I need the closure for the filler opening of a bench chiller. The tank below holds water with up to 60% glycol, as cold as -20 °C; the room is at 10 to 35 °C.

The closure sits on a rubber collar. Its bore is 44 mm at the top face and widens to 45 mm about 6 mm further down; the way below is open for 60 mm. The collar's top face is 60 mm across, its foot 61 mm, and it stands 1.2 mm above the steel cover.

The user lifts the closure off by hand and drops it back in any position. Only its own weight may hold it, because the tank has to stay at room pressure. The tank's overflow, 6 mm across at its narrowest, is open to the room. Liquid spilled on top should drip off outside the collar. There are 48 mm of free height above the collar. We build 1,000 a year.

The closure must centre itself, let air out and shed spills. I mould it in PP, which glycol does not attack; a part this small needs only a small tool.

A hollow plug, 43.4 mm across at its shoulder, leaves 0.3 mm a side in the 44 mm bore, so it never grips. It reaches 12 mm down, and its last 2 mm taper in to find the hole. A narrow shoulder rests on the rubber. At 13 cm³ × 0.9 g/cm³ ≈ 12 g, a pressure of 0.12 N / 1,520 mm² ≈ 80 Pa lifts it. It lets no air in: suction pulls the shoulder onto the rubber. As the level falls, air comes in through the overflow, which must stay clear.

The top is a disc 66 mm across and 2.2 mm thick. Its rim turns down outside the collar's 61 mm, so drips land on the cover. The rim stops 2 mm above the collar's top, which leaves 3.2 mm over the cover for fingernails. All walls taper away from the rim's lower edge, where the tool parts, so it opens straight without slides.

CAD program (OpenSCAD, mm):

```openscad
// Lid. Origin: the shoulder that rests on the collar.

$fn = 192;

LID_D = 66;
LID_T = 4.5;
LID_GAP = 2;
COLLAR_BORE = 44;

r = LID_D / 2;
plug = COLLAR_BORE / 2 - 0.3;
top = LID_GAP + LID_T;

inner_fillet = 0.6;
rim_fillet = 1.2;

function unit(v) = v / norm(v);

// Arc of the given radius, tangent to both sides of corner b, from a towards c
function fillet(a, b, c, radius, steps = 16) =
    let (
        u = unit(a - b),
        v = unit(c - b),
        half = acos(u * v) / 2,
        sweep = 180 - 2 * half,
        centre = b + unit(u + v) * radius / sin(half),
        from = unit(b + u * radius / tan(half) - centre),
        to = unit(b + v * radius / tan(half) - centre)
    )
    [for (i = [0 : steps])
        centre + radius * (from * sin(sweep * (1 - i / steps)) + to * sin(sweep * i / steps)) / sin(sweep)];

// A solid of revolution about z, from [radius, z, fillet] corners
module turned(profile) {
    n = len(profile);
    xy = [for (p = profile) [p[0], p[1]]];
    rotate_extrude()
        polygon([for (i = [0 : n - 1])
            each profile[i][2] > 0
                ? fillet(xy[(i + n - 1) % n], xy[i], xy[(i + 1) % n], profile[i][2])
                : [xy[i]]]);
}

turned([
    [0, top - 2.2, 0],
    [plug - 2, top - 2.2, inner_fillet],
    [plug - 1.8, -12, 0],
    [plug - 0.8, -12, 0],
    [plug - 0.2, -10, 0],
    [plug, 0, 0],
    [plug + 1.6, 0, 0],
    [plug + 1.7, top - 2.2, inner_fillet],
    [r - 2.3, top - 2.2, inner_fillet],
    [r - 2.2, LID_GAP, 0],
    [r, LID_GAP, 0],
    [r - 0.1, top, rim_fillet],
    [0, top, 0]
]);
```
